For the tilt axis of a robot wrist we need 600 driven belt wheels a year, each turning 1.5 times slower than a 16-tooth motor pulley for a 9 mm wide HTD 5M belt. The wheel sits on a Ø11 shaft end that runs 14 mm out from its shoulder, with a 4 mm key from 1 to 11 mm and an M4 thread in its end; the motor pulley starts level with that shoulder and guides the belt on the shoulder side only. Torque peaks at 2 N m and speed at 4,000 rpm, in a closed, dry belt room.

A ratio of 1.5 to a 16-tooth pulley means 24 teeth, so the rim is Ø37.1. The wheel is turned from 6061-T6and the grooves are milled.

The motor pulley holds the belt on the shoulder side, so one flange is enough here, on the outer end. It is Ø42 and 1.7 mm thick. Both pulleys are 14.5 mm wide, which leaves 11.1 mm between the two flanges for the 9 mm belt.

The width also settles the clamping. The hub stands 0.5 mm beyond the shaft's end, so a washer and M4 screw press it onto the shoulder. The key drives it: 2 N m at 5.5 mm is 364 N on about 9 mm² of keyway flank, or 40 MPa, which the aluminium bears.

The model, in FreeCAD:

```python
"""Pulley 24. Its outer end, with the flange, is z = 0; the end at z = 14.5 sits on the shaft's shoulder."""

import math
import FreeCAD as App
import Part
from FreeCAD import Vector

SNUG = 0.02  # play of a shaft in a hub
SHAFT = 11
KEYS = {11: (4, 10, 2.5, 1.8), 12: (4, 10, 2.5, 1.8), 14: (5, 10, 3, 2.3), 19: (6, 14, 3.5, 2.8)}  # DIN 6885, by shaft: width, length, depth in the shaft and in the hub
BELT_PITCH = 5
BELT_LINE = 0.57
GROOVE_R, GROOVE_DEPTH, GROOVE_FLARE, TIP_R = 1.6, 2.16, 6, 0.48  # the groove of ISO 13050 H5M: its flanks open by this angle, and run into the rim on this radius
PULLEY_W, PULLEY_FLANGE, PULLEY_RIM = 14.5, 1.7, 2.5  # 11.1 between the flanges of a pair
CHAMFER = 0.3
J5_TEETH = (16, 24)


def polar(r, angle, centre=(0, 0)):
    return centre[0] + r * math.cos(math.radians(angle)), centre[1] + r * math.sin(math.radians(angle))


def arcs(corners):
    """Each corner's arc: centre, radius, the direction of the outward normal at its start, and its sweep."""
    normals = [math.degrees(math.atan2(b[1] - a[1], b[0] - a[0]) - math.acos((a[2] - b[2]) / math.dist(a[:2], b[:2]))) for a, b in zip(corners, [*corners[1:], corners[0]])]
    return [((u, v), r, normals[k - 1], (normals[k] - normals[k - 1]) % 360 - 360 * (r < 0)) for k, (u, v, r) in enumerate(corners)]


def sketch(corners, z):
    bends = [[Vector(*polar(r, start + sweep * k / 2, centre), z) for k in range(3)] for centre, r, start, sweep in arcs(corners)]
    edges = []
    for a, b in zip(bends, [*bends[1:], bends[0]]):
        edges += [Part.Arc(*a).toShape(), Part.LineSegment(a[2], b[0]).toShape()]
    return Part.Face(Part.Wire(edges))


def keyway_sizes(shaft):
    """Its width, and how far it reaches from the axis."""
    return KEYS[shaft][0] + SNUG, shaft / 2 + KEYS[shaft][3]


def keyway(shaft, low, high):
    width, reach = keyway_sizes(shaft)
    return Part.makeBox(reach, width, high - low, Vector(0, -width / 2, low))


def outline(teeth, r):
    """Each groove is a hollow between two rounded tips."""
    bottom, tips, flare = r - GROOVE_DEPTH + GROOVE_R, r - TIP_R, math.radians(GROOVE_FLARE)
    half = GROOVE_FLARE + math.degrees(math.asin((GROOVE_R + TIP_R - bottom * math.sin(flare)) / tips))
    corners = []
    for k in range(teeth):
        angle = 360 * k / teeth
        corners += [(*polar(tips, angle - half), TIP_R), (*polar(bottom, angle), -GROOVE_R), (*polar(tips, angle + half), TIP_R)]
    return corners


# An HTD 5M pulley with its flange on z = 0. A groove and the keyway lie on +x
teeth = J5_TEETH[1]
r = round(teeth * BELT_PITCH / (2 * math.pi) - BELT_LINE, 2)
flange_r, bore_r = r + PULLEY_RIM, SHAFT / 2

flange = Part.makeCylinder(flange_r, PULLEY_FLANGE)
rim = sketch(outline(teeth, r), PULLEY_FLANGE).extrude(Vector(0, 0, PULLEY_W - PULLEY_FLANGE))
pulley = flange.fuse(rim).cut(Part.makeCylinder(bore_r, PULLEY_W)).removeSplitter()

# Both edges of the flange and both mouths of the bore
round_edges = [e for e in pulley.Edges if isinstance(e.Curve, Part.Circle) and min(abs(e.Curve.Radius - flange_r), abs(e.Curve.Radius - bore_r)) < 1e-4]
pulley = pulley.makeChamfer(CHAMFER, round_edges)

result = pulley.cut(keyway(SHAFT, 0, PULLEY_W))
Part.show(result)
```
